Two drone motors sit back to back on one arm and hide each other's screws. This piece carries the lower motor and must come away with it, so that both motors can be unscrewed.

Datum: motor axis, x outward along the arm, y toward a side brace, mm.
- Main arm above: a flat face, with a 2 mm step down at x = -29.5. M2.5 screws come down through it at x = 13.3 and -23.6, their tips 4 below that face.
- Motor below: four M2 threads on a 12 circle at 45°, 2.6 deep; shaft 3 across, whose end turns 0.1 from the mounting face.
- The main arm must close flat on this piece.
- Brace end at the same level: 4.4 radius about (-10.9, 11.7).
- Lift up to 3.9 N, upward; motor torque 0.053 N m.
- Quantity: 300 a year.

The lift pushes this piece against the main arm, so it is hardly bent in flight and can be thin. It is routed from 2 mm phenolic laminate, which fills the step and brings its underside level with the arm's.

The motor torque puts only 0.053 / (4 × 0.006) = 2.2 N on each M2 screw. The screws enter from the top face. Their 4.8 mm countersinks sink the heads 0.15 mm, so the main arm closes flat. Each countersink is 1.3 mm deep and leaves 0.7 mm of straight hole below it, which is the thinnest place.

The two joining holes are 4.2 mm, for M2.5 press nuts on the underside. The screws pull the nuts' flanges against the laminate, and removing two screws frees the motor.

The inner end stops 0.2 mm short of the step. On the brace's side the edge draws in and leaves about 1.5 mm to the brace. A 4.5 mm hole keeps the shaft's end from rubbing.

The model, in CadQuery:

```python
"""Lower arm A."""

import math
import cadquery as cq

M2_CLEAR = 2.2
M2_SUNK = 0.15
M2_SINK = 4.5 + 2 * M2_SUNK  # ISO 10642 M2 head, below the face so that the two arms close
PRESS_NUT_HOLE = 4.2  # M2.5 press nut
LOWER_ARM = 2
TIP_BOLT = 13.3
MID_BOLT = -23.6
REBATE_AT, REBATE_PLAY = -29.5, 0.2  # the shoulder that the lower arm lies against
MOTOR_PCD, SHAFT_RELIEF = 12, 4.5  # motor base: four M2 on a 12 mm circle
ARM_SHANK = [(-77.5, 5.5, 5), (-29, 5.5, 15), (MID_BOLT, 6.6, 8)]  # outlines are corners (x, y, radius)
ARM_STUB = [(REBATE_AT + REBATE_PLAY, 5.5, 0.5), ARM_SHANK[-1]]
ARM_NECK = [(-16.5, 4.8, 6), (-7, 11.4, 5), (-0.5, 8.2, 5)]
ARM_LUG_SEAT = [(-16.5, 4.8, 4), (-9.5, 5.6, 5), (-3.5, 9.2, 3), (0, 8.2, 3)]
ARM_TIP = [(5.8, 11.4, 4), (10, 7.4, 6), (19.3, 4.6, 4.5)]


def flipped(corners):
    """The same corners on the other side of the x axis, in running order."""
    return [(x, -y, r) for x, y, r in corners[::-1]]


def outline(corners):
    """A closed wire of straights and arcs, from corners (x, y, radius)."""
    path = cq.Workplane("XY")
    for i, (x, y, r) in enumerate(corners):
        before, after = corners[i - 1], corners[(i + 1) % len(corners)]
        corner = cq.Vector(x, y)
        back = (cq.Vector(*before[:2]) - corner).normalized()
        on = (cq.Vector(*after[:2]) - corner).normalized()
        half = back.getAngle(on) / 2
        reach = r / math.tan(half)
        start, end = corner + back * reach, corner + on * reach
        middle = corner + (back + on).normalized() * (r / math.sin(half) - r)
        path = path.lineTo(start.x, start.y) if i else path.moveTo(start.x, start.y)
        path = path.threePointArc((middle.x, middle.y), (end.x, end.y))
    return path.close()


blank = outline(ARM_STUB + ARM_LUG_SEAT + ARM_TIP + flipped(ARM_STUB + ARM_NECK + ARM_TIP))
arm = (
    blank.extrude(LOWER_ARM)
    .faces(">Z")
    .workplane(origin=(0, 0, 0))
    .hole(SHAFT_RELIEF)
    .pushPoints([(TIP_BOLT, 0), (MID_BOLT, 0)])
    .hole(PRESS_NUT_HOLE)
    .polarArray(MOTOR_PCD / 2, 45, 360, 4)
    .cskHole(M2_CLEAR, M2_SINK, 90)
)

result = arm
```
